A plug is held in its cage by a catch that rises to let go. Design that catch. In mm, x runs backward from the plug's stop face and z up from its underside.

- Cage hole: takes a tooth 2.65 wide and 2.6 long, 0.65 proud, holding face at x −2.55. The cage's tongue rides over it on insertion. Pull: 90 N.
- Housing: floor z 0.9, window 3.05 wide, x −5.25 to −2.5; guide faces at x −6.3 and −2.3 at the floor, leaning 1 degree apart upward; 11.75 between side walls; roof z 7.65, rounded 0.4 into the side walls.
- Lifting slide: two 22 degree ramps, higher toward the front, y ±2.05 to ±3.6. They travel 3, the first 0.5 idle; at rest their faces pass through x −4.2, z 2.45.
- Two springs, 1.6 outside, at (−4.3, ±3.85), seat z 3.7.
- Signal pairs cross above: 2.7 wide in all, underside z 5.2.
- Hand assembly: a reversed part must be noticed.
- Need: 400,000 a year.

The tooth needs strength in a very small section, and the shape has pockets on several levels. Die-cast zinc gives both without machining; it is nickel plated. At its root the tooth has about 4.3 mm², so 90 N shears it at 21 MPa.

The rear face is square to hold. The front half slopes, so the cage's tongue rides over it. Two followers slope at the ramps' 22 degrees and start at x = −3.7, 0.5 mm behind the ramp faces. The latch can then rest on the floor before it is lifted by 1.01 mm.

A channel 3.6 mm wide leaves the signal pairs free, with its floor at z = 3.9, or 4.9 when lifted. The springs stand in pockets 2.6 mm deep.

The body is 4 mm long, and the tooth lies 0.45 mm off its middle. Put in backwards, the tooth lands on the window's front edge and the top stands at z = 7.85, above the roof's 7.65, so the housing won't close.

The part in CadQuery (millimetres):

```python
"""Latch."""

import math
import cadquery as cq

TOOTH_X, TOOTH_L, TOOTH_W, TOOTH_H = -2.55, 2.6, 2.65, 0.65
DRAFT = 1
EDGE_R = 0.4
SLIDE = 0.2
BLOCK_W = 14
FLOOR_Z = 0.9
RAMP_ANGLE = 22
RAMP_SLOPE = math.tan(math.radians(RAMP_ANGLE))
LATCH_X, LATCH_L, TOOTH_ANGLE = -4.3, 4, 70  # the tooth is off centre, so the housing won't shut on a reversed latch
LATCH_W, LATCH_WEB_Z, LATCH_TOP, LATCH_GAP = 11.4, 3.9, 6.3, 3.6  # fully lifted, it clears the roof's round corners
FOLLOWER_X = -3.7
FOLLOWER_Z = 2.45
SPRING_Y = 3.85
SPRING_Z = 3.7
POCKET_D = 1.85
FORK_W = 4


def prism(x0, x1, width, z0, z1):
    """A box that narrows by the draft from z0 to z1."""
    plane = cq.Plane(origin=(0, 0, z0), xDir=(1, 0, 0), normal=(0, 0, z1 - z0))
    return (
        cq.Workplane(plane)
        .center((x0 + x1) / 2, 0)
        .rect(x1 - x0, width)
        .extrude(abs(z1 - z0), taper=DRAFT)
    )


def peg(x, y, d, z0, z1):
    """A round that narrows by the draft from z0 to z1."""
    depth = abs(z1 - z0)
    return cq.Workplane(obj=cq.Solid.makeCone(
        d / 2, d / 2 - lean(depth), depth, cq.Vector(x, y, z0), cq.Vector(0, 0, z1 - z0)
    ))


def across(points):
    """A side outline (x, z) that runs right across the piece."""
    return cq.Workplane("XZ").polyline(points).close().extrude(BLOCK_W, both=True)


def lean(height):
    """How far a drafted face leans over a height."""
    return height * math.tan(math.radians(DRAFT))


x0, x1, middle = LATCH_X - LATCH_L / 2, LATCH_X + LATCH_L / 2, TOOTH_X - TOOTH_L / 2

tooth_l = TOOTH_L - 2 * lean(FLOOR_Z)
wide = TOOTH_W / 2 - lean(FLOOR_Z)
narrow = wide - tooth_l / math.tan(math.radians(TOOTH_ANGLE))
tooth = (
    cq.Workplane("XY")
    .polyline([
        (middle + tooth_l / 2, -wide),
        (middle + tooth_l / 2, wide),
        (middle - tooth_l / 2, narrow),
        (middle - tooth_l / 2, -narrow),
    ])
    .close()
    .extrude(-TOOTH_H)
)

latch = (
    prism(x0, x1, LATCH_W, LATCH_TOP, FOLLOWER_Z)
    .cut(across([(FOLLOWER_X, FOLLOWER_Z), (x0, FOLLOWER_Z + (FOLLOWER_X - x0) * RAMP_SLOPE), (x0, FOLLOWER_Z)]))
    .union(prism(x0, x1, FORK_W - SLIDE, LATCH_TOP, FLOOR_Z))
    .cut(prism(x0 - 1, x1 + 1, LATCH_GAP, LATCH_TOP, LATCH_WEB_Z).edges("not >Z").fillet(EDGE_R))
    .union(prism(TOOTH_X - TOOTH_L, TOOTH_X, TOOTH_W, FLOOR_Z, 0))
    .union(tooth)
    .cut(across([(TOOTH_X - TOOTH_L, 0), (middle, -TOOTH_H), (TOOTH_X - TOOTH_L, -TOOTH_H)]))
)
for side in (-1, 1):
    latch = latch.cut(peg(LATCH_X, side * SPRING_Y, POCKET_D, LATCH_TOP, SPRING_Z))

result = latch
```
